- The central carrier of a 1U CubeSat: it holds battery, coils and board stack between two frame halves and sets their distance. With all that hangs on it, it weighs about 0.54 kg; 20 g at launch gives 106 N.
- Datum: body centre, z 0 at the core board's underside, mm.
- Board: M3 studs, 4.4 long below it, at (±40.0, -42.87), (-36.2, 42.87), (37.47, 42.87).
- Frame: faces at x ±44.0, z -8 to -18; M2.5 at y ±37.5, z -13.
- Earth: the board is bonded to the frame through its studs and this part, so these joints need bare metal.
- Two cell holders: backs at z -3.5, 3 mm pegs 2.3 long at (±25, ±20), ends at y ±34.7. Cells 18.4 thick lie at x ±15.5 and ±34.5, z -13.
- Coil frame below: top at z -23.1, M2.5 at (±36.5, ±39).
- Rod holders: feet at z -5.5, M2 from above at (0, ±29), (±29, -40).
- 2 a year.

Frame, board and coil frame all have their screws near the corners, beyond the cells' ends. I therefore make one plate with four corner posts, milled from 6061-T6 in two set-ups.

The posts are 11 × 12 and begin at y 35, 0.3 past the cell holders. They reach down to the coil frame. All four M3 holes lie over them, so those threads can be 6 deep although the plate is only 2.5.

The side faces are 88.0 apart and finished, since they set the rails' distance. Four M2.5 screws share the 106 N, 27 N each, in threads 7 deep that are tapped in a jig.

Bosses 1 high lift the board off the plate. The rod holders' screws are sunk, and local pads make the plate 4.5 thick there for their heads. Holes of 3.2 take the pegs.

Tumbling breaks the edges that the leads pass; then it is anodised, with the M3 threads and both side faces masked. The coating insulates, and the board's earth runs through them to the frame.

The part in build123d (millimetres):

```python
"""Battery cradle. Its back lies at z = 0, toward the core board and 1 below the brief's z 0, the board's underside."""

from build123d import *

PITCH = {2: 0.4, 2.5: 0.45, 3: 0.5}  # ISO metric coarse
CLEARANCE = {2: 2.2, 2.5: 2.7, 3: 3.2}  # ISO 273 fine
COUNTERSINK = {2: 4.5, 2.5: 5.6}  # ISO 10642
EAR_SCREW_Y = 37.5
PC104_W, PC104_L = 90.17, 95.89
PC104_HOLES = [(x - PC104_W / 2, y - PC104_L / 2) for x, y in ((5.08, 5.08), (85.09, 5.08), (8.89, 90.81), (82.55, 90.81))]
CRADLE_W, CRADLE_L = 88, 94
CRADLE_BOSS_D, CRADLE_BOSS_H = 6.5, 1
CRADLE_FLOOR = 2.5
STANDOFF_THREAD_L, FORMER_THREAD_L, EAR_THREAD_L = 6, 6.5, 7
BATTERY_D = 18.4
BATTERY_X = (-34.5, -15.5, 15.5, 34.5)
BATTERY_DROP = 12  # from the cradle's back to the cells' and rods' axes
SADDLE_Y = 20
POST_W, POST_L, POST_R = 11, 12, 2
PAD_T = 2
PAD_SQUEEZE = 0.5
PAD_SEAT = 0.6
POST_DROP = BATTERY_DROP + BATTERY_D / 2 + PAD_T - PAD_SQUEEZE - PAD_SEAT
PAIR_X = sum(BATTERY_X[2:]) / 2
PEG_HOLE = 3.2
ROD_X_Y = -40  # where the rod along x lies
HOLDER_PITCH = 58
HOLDER_SEAT_D, HOLDER_SEAT_DROP = 7, 4.5
FORMER_SCREW_PITCH = (73, 78)
UP = (Align.CENTER, Align.CENTER, Align.MIN)
DOWN = (Align.CENTER, Align.CENTER, Align.MAX)


def turned(angle):
    return Rot(0, 0, angle)


def from_below(x, y, z):
    return Pos(x, y, z) * Rot(180, 0, 0)


def grid(pitch_x, pitch_y, x=0, y=0):
    return [(x + i * pitch_x / 2, y + j * pitch_y / 2) for i, j in ((-1, -1), (1, -1), (1, 1), (-1, 1))]


def drill(d, depth):
    Cylinder(d / 2, depth, align=DOWN, mode=Mode.SUBTRACT)


def tap_blind(d, depth):
    drill(d, depth)
    drill(d - PITCH[d], depth + 1.5 * PITCH[d])


def countersink(d, depth):
    drill(CLEARANCE[d], depth)
    Cone(d / 2, COUNTERSINK[d] / 2, (COUNTERSINK[d] - d) / 2, align=DOWN, mode=Mode.SUBTRACT)


FORMER_SCREWS = grid(*FORMER_SCREW_PITCH)
PADS_AT = grid(2 * PAIR_X, 2 * SADDLE_Y)
HOLDERS_AT = [(0, -HOLDER_PITCH / 2), (0, HOLDER_PITCH / 2), (-HOLDER_PITCH / 2, ROD_X_Y), (HOLDER_PITCH / 2, ROD_X_Y)]
CRADLE_EAR_HOLES = [turned(side) * Pos(CRADLE_W / 2, way * EAR_SCREW_Y, -BATTERY_DROP) * Rot(0, 90, 0) for side in (0, 180) for way in (-1, 1)]

with BuildPart() as cradle:
    with BuildSketch():
        RectangleRounded(CRADLE_W, CRADLE_L, POST_R)
    extrude(amount=-CRADLE_FLOOR)
    with BuildSketch(), GridLocations(CRADLE_W - POST_W, CRADLE_L - POST_L, 2, 2):
        RectangleRounded(POST_W, POST_L, POST_R)
    extrude(amount=-POST_DROP)
    with Locations(*PADS_AT):
        drill(PEG_HOLE, CRADLE_FLOOR)
    # Seats for the rod holders; those of the cross rod run into the posts
    seat_w = (CRADLE_W - HOLDER_PITCH + HOLDER_SEAT_D) / 2
    with BuildSketch():
        with Locations(*HOLDERS_AT[:2]):
            Circle(HOLDER_SEAT_D / 2)
        with Locations((0, (POST_L - CRADLE_L) / 2)), GridLocations(CRADLE_W - seat_w, 0, 2, 1):
            RectangleRounded(seat_w, POST_L, POST_R)
    extrude(amount=-HOLDER_SEAT_DROP)
    with Locations(*HOLDERS_AT):
        countersink(2, HOLDER_SEAT_DROP)
    with Locations(*PC104_HOLES):
        Cylinder(CRADLE_BOSS_D / 2, CRADLE_BOSS_H, align=UP)
    with Locations(*[(x, y, CRADLE_BOSS_H) for x, y in PC104_HOLES]):
        tap_blind(3, STANDOFF_THREAD_L)
    with Locations(*[from_below(x, y, -POST_DROP) for x, y in FORMER_SCREWS]):
        tap_blind(2.5, FORMER_THREAD_L)
    with Locations(*CRADLE_EAR_HOLES):
        tap_blind(2.5, EAR_THREAD_L)

result = cradle.part
```
